- One of three soft mounts between a quadcopter's plate and its camera bracket.
- Plate: 2 mm thick, hole 2.9 mm, with a seat below, 5.1 mm across and 0.8 deep; nothing may stand below the plate.
- Bracket: 0.8 mm thick, hole 2.9 mm, its underside 4.3 mm above the plate's top.
- Between plate and bracket, 6.8 mm across is free.
- Floating mass: about 6 g on the three.
- Vibration to keep out: roughly 380 to 400 Hz in hover.
- Knock: 50 g, or about 1 N on each.
- Fitted without tools or glue; 0 to 35 °C.
- Yearly need: 12,000.

Six grams on three mounts is so little mass that solid rubber would be too stiff to isolate it. The damper is therefore a hollow ball of soft silicone, 30 Shore A, with a 0.6 mm wall at its waist. The estimated modes lie below the rotor frequency, but a mount weakens vibration only above √2 times its own frequency. A shake test must therefore show every mode below 380 / √2, or about 269 Hz; one between that and the rotor frequency would make the shaking worse.

The ball is 6.2 mm across and fills the 4.3 mm between plate and bracket. A 2.9 mm neck above and below passes through each hole, and a 4.7 mm flange behind it keeps the damper in: 0.9 mm of overlap all round. The flanges fold as they are pulled through, so no fastener is needed. The lower one is 0.8 mm thick and lies flush in its seat.

The piece is pressed round a core pin with a bulb that forms the hollow. The pin leaves a 1.5 mm bore, through which the soft part is blown off.

The part in FreeCAD (millimetres):

```python
"""Camera damper, drawn upright; z = 0 is the plate's underside."""

import FreeCAD as App
import Part
from FreeCAD import Vector
from math import acos, sqrt

PLATE_Z, PLATE_T = 16.5, 2  # underside above the floor, thickness
TOP = PLATE_Z + PLATE_T
DAMPER_D, DAMPER_FLANGE_D, DAMPER_NECK_D, DAMPER_BORE, DAMPER_WALL = 6.2, 4.7, 2.9, 1.5, 0.6
DAMPER_SEAT_DEEP = 0.8
DAMPER_CAP = 1
BRACKET_Z = 22.8
BRACKET_T = 0.8


def line(*points):
    """Straight edges through points (x, z)."""
    return Part.makePolygon([Vector(x, 0, z) for x, z in points]).Edges


def arc(*points):
    """An arc through three points (x, z)."""
    return Part.Arc(*[Vector(x, 0, z) for x, z in points]).toShape()


def damper_hollow(wall):
    """Half section of the room in a damper's ball that leaves this wall at its waist"""
    height = BRACKET_Z - TOP
    a, b = DAMPER_D / 2 - wall, (height - wall) / 2
    z = PLATE_T + height / 2
    ellipse = Part.Ellipse(Vector(a, 0, z), Vector(0, 0, z + b), Vector(0, 0, z))
    end = acos(DAMPER_BORE / 2 / a)  # where it meets the bore
    upper = Part.ArcOfEllipse(ellipse, 0, end).toShape()
    lower = Part.ArcOfEllipse(ellipse, -end, 0).toShape()
    return upper, lower, z + b * sqrt(1 - (DAMPER_BORE / 2 / a) ** 2), z - b * sqrt(1 - (DAMPER_BORE / 2 / a) ** 2)


foot, waist, neck = DAMPER_SEAT_DEEP, BRACKET_Z - PLATE_Z, DAMPER_NECK_D / 2
flange, top, middle = DAMPER_FLANGE_D / 2, waist + BRACKET_T + DAMPER_CAP, (PLATE_T + waist) / 2
bore = DAMPER_BORE / 2
upper, lower, hollow_top, hollow_bottom = damper_hollow(DAMPER_WALL)

r_foot, r_top = 0.2, 0.3
k = 1 - sqrt(0.5)
edges = [
    *line((bore, 0), (flange - r_foot, 0)),
    arc((flange - r_foot, 0), (flange - k * r_foot, k * r_foot), (flange, r_foot)),
    *line((flange, r_foot), (flange, foot), (neck, foot), (neck, PLATE_T), (flange - 0.1, PLATE_T)),
    arc((flange - 0.1, PLATE_T), (DAMPER_D / 2, middle), (flange - 0.1, waist)),
    *line((flange - 0.1, waist), (neck, waist), (neck, waist + BRACKET_T), (flange, waist + BRACKET_T), (flange, top - r_top)),
    arc((flange, top - r_top), (flange - k * r_top, top - k * r_top), (flange - r_top, top)),
    *line((flange - r_top, top), (bore, top), (bore, hollow_top)),
    upper,
    lower,
    *line((bore, hollow_bottom), (bore, 0)),
]
profile = Part.Face(Part.Wire(edges))
damper = profile.revolve(Vector(0, 0, 0), Vector(0, 0, 1), 360)

result = damper
Part.show(result)
```
